- This is a trim plate, low on the front of a toy robot's white body. It carries no load beyond a child's fingers.
- Datum: middle of its visible face.
- Recess in the body: an oval with round ends, 19.8 mm wide and 9.5 mm high. Its floor lies 1.2 mm behind the datum and is curved to a 48.8 mm radius about an upright axis, whose top leans back 4.5 degrees.
- Two 1.8 mm holes run straight back through the floor, 2.0 mm above and below the middle. They end 2.8 mm behind the datum, with 1.2 mm free beyond.
- The frame round the recess lies 0.2 mm behind the panel's face.
- Colour: metallic red, with some relief so that it does not look like a sticker.
- Needed: 200,000 a year.

Since the recess is curved and leaning, the panel follows it: a 1.2 mm plate with a 50 mm radius in front, concentric with its back. It measures 19.6 x 9.3 mm, which leaves 0.1 mm all round for paint and shrinkage. The front edge is rounded by 0.4 mm.

It is injection moulded ABS, sprayed before fitting. Two 1.6 mm pegs pass through the holes and are staked behind into heads 2.4 mm across and 0.5 mm high, well inside the free 1.2 mm. The pegs point straight back, not square to the leaning face, so they enter the holes and leave the mould in one direction.

For relief, two upright grooves 0.3 mm deep stand 3.7 mm either side of the middle, and two small dimples lie above and below it. The grooves still leave 0.9 mm of wall.

The model, in CadQuery:

```python
"""Belly panel, in its place on the robot: z is up, the visible face looks toward -y, and its middle is at (0, -18.7, 8.9).

It is built as fitted, with its pegs staked. For the mould, set staked to False, which leaves them straight.
"""

import cadquery as cq

PEG_D = 1.6
STAKE_D = 2.4
STAKE_H = 0.5
BELLY_Z, BELLY_W, BELLY_H, BELLY_Y, BELLY_T = 8.9, 19.6, 9.3, -18.7, 1.2
BELLY_CURVE = 50.0
BELLY_LEAN = 4.5
BELLY_GROOVE_X = 3.7
BELLY_DIMPLE_Z = 3.6
BELLY_PEG_Z, BELLY_BOSS_Y = 2.0, -15.9

lean = cq.Location((0, BELLY_Y, BELLY_Z), (1, 0, 0), -BELLY_LEAN)


def belly_curve(back):
    """What lies behind the belly panel's curved face, or behind a face that far back from it."""
    return (
        cq.Workplane(cq.Plane(lean))
        .pushPoints([(0, BELLY_CURVE)])
        .circle(BELLY_CURVE - back)
        .extrude(30, both=True)
    )


def belly_outline(y0=-20.0, y1=-15.6):
    return cq.Workplane("XZ", origin=(0, y0, BELLY_Z)).slot2D(BELLY_W, BELLY_H).extrude(y0 - y1)


def pegs(root, length, staked):
    """The two pegs, from y = root toward +y, with their heads as staked, or straight with the same volume."""
    places = [(0, -BELLY_PEG_Z), (0, BELLY_PEG_Z)]
    shank = length + (0 if staked else STAKE_H * (STAKE_D / PEG_D) ** 2)
    part = (
        cq.Workplane("XZ", origin=(0, root, BELLY_Z))
        .pushPoints(places)
        .circle(PEG_D / 2)
        .extrude(-shank)
    )
    if staked:
        heads = (
            cq.Workplane("XZ", origin=(0, root + length, BELLY_Z))
            .pushPoints(places)
            .circle(STAKE_D / 2)
            .extrude(-STAKE_H)
        )
        part = part.union(heads)
    return part


staked = True

part = belly_outline().intersect(belly_curve(0)).cut(belly_curve(BELLY_T))

# round the rim of the visible face
part = (
    part.faces(cq.selectors.NearestToPointSelector((0, BELLY_Y, BELLY_Z)))
    .edges()
    .fillet(0.4)
)

# grooves
sag = BELLY_GROOVE_X ** 2 / (2 * BELLY_CURVE)
grooves = (
    cq.Workplane(cq.Plane(lean))
    .pushPoints([(-BELLY_GROOVE_X, sag - 0.4), (BELLY_GROOVE_X, sag - 0.4)])
    .circle(0.7)
    .extrude(6, both=True)
)
part = part.cut(grooves)

# dimples
for way in (-1, 1):
    dimple = cq.Solid.makeCone(
        0.55, 0.3, 0.45, cq.Vector(0, -0.2, way * BELLY_DIMPLE_Z), cq.Vector(0, 1, 0)
    )
    part = part.cut(cq.Workplane(obj=dimple.moved(lean)))

# pegs
root = BELLY_Y + BELLY_T - 0.4
part = part.union(pegs(root, BELLY_BOSS_Y - root, staked))

result = part
```
